The arm that carries a satellite's solar panel starts as one round tube and splits into two. This part is the welded joint at the split.

Datum: the point where the three axes meet, all in one plane.

- The single tube, 101.6 mm in diameter, comes from behind and ends 106 mm short of the datum. It needs 40 mm of overlap.
- Two round sleeves, 76.2 mm in diameter, leave forward at 65° to each side of the single tube's axis. Each starts 25 mm from the datum.
- The front end is closed by a separate cap, welded on.
- Bending at launch is about 30 N m, out of the plane of the tubes.
- The joint must locate the tubes for welding without a costly jig.
- Two a year.

Two pieces a year don't pay for a casting, and a block milled to this shape would be mostly chips. A length of 6061-T6 tube does the job: 107.95 mm in diameter, with its stock 3.175 mm wall bored out to 3.1 mm. As bought, its bore is 101.6 mm, no wider than the single tube; at 101.75 mm it slips over with 0.15 mm to spare, so the joint lines itself up on that tube.

The barrel is 220 mm long, from 146 mm behind the datum to 74 mm ahead. That gives the 40 mm overlap and leaves about 7 mm of wall between the branch holes and the front weld.

The two holes are 76.4 mm, milled at 65° on an angle plate. The sleeves pass through the wall, which keeps them close to the plane of the tubes but doesn't hold their angle: in so thin a wall a sleeve can still swing about 9° toward 90°, and slide in or out. The barrel alone thus doesn't locate the sleeves as the brief asks, so the joint is tacked together on a flat plate before welding. The barrel is clamped down, packing of 15.9 mm under the sleeves sets their height, a block along each sets its 65°, and a stop at each outer end leaves the inner end 25 mm from the datum. The single tube goes in as far as a pen line 40 mm from its end. That is still no costly jig. The holes remove the sides but leave a quarter of the wall above and below, where out-of-plane bending is carried. At 30 N m the stress there is only about 1.4 MPa, so softening by the weld doesn't matter.

The part in build123d (millimetres):

```python
"""Node barrel."""

import math
from functools import cache
from build123d import *

ARM_Y = 320
ELBOW_R = 1225
BRANCH_ANGLE = 65
BARREL_D = 107.95
BRANCH_D = 76.2
SLEEVE_WALL = 3.1
BARREL_R0 = 930
BARREL_R1 = 1150
NODE_R = ELBOW_R - ARM_Y / math.tan(math.radians(BRANCH_ANGLE))
X = Vector(1, 0, 0)
Z = Vector(0, 0, 1)
UP = (Align.CENTER, Align.CENTER, Align.MIN)
CUT = Mode.SUBTRACT


def polar(radius, degrees):
    return radius * math.cos(math.radians(degrees)), radius * math.sin(math.radians(degrees))


def facing(point, way, x_dir=None):
    """The place at a point whose z axis runs along way."""
    return Plane(origin=point, z_dir=way, x_dir=x_dir).location


def peg(d, length, points, way=Z, mode=Mode.ADD):
    with Locations(*[facing(p, way) for p in points]):
        Cylinder(d / 2, length, align=UP, mode=mode)


def drill(d, depth, points, way=-Z):
    peg(d, depth, points, way, CUT)


def tube(d, wall, x0, x1):
    peg(d, x1 - x0, [(x0, 0, 0)], X)
    drill(d - 2 * wall, x1 - x0, [(x0, 0, 0)], X)


@cache
def make_barrel():
    """The joint at the arm's split. The origin is the datum, where the three axes meet; +x points forward."""
    with BuildPart() as barrel:
        tube(BARREL_D, SLEEVE_WALL, BARREL_R0 - NODE_R, BARREL_R1 - NODE_R)
        # The holes don't hold the sleeves' angle or depth; blocks and stops on a flat plate do, until they are tacked
        for s in (-1, 1):
            drill(BRANCH_D + 0.2, BARREL_D, [(0, 0, 0)], Vector(*polar(1, s * BRANCH_ANGLE), 0))
    return barrel.part


result = make_barrel()
```
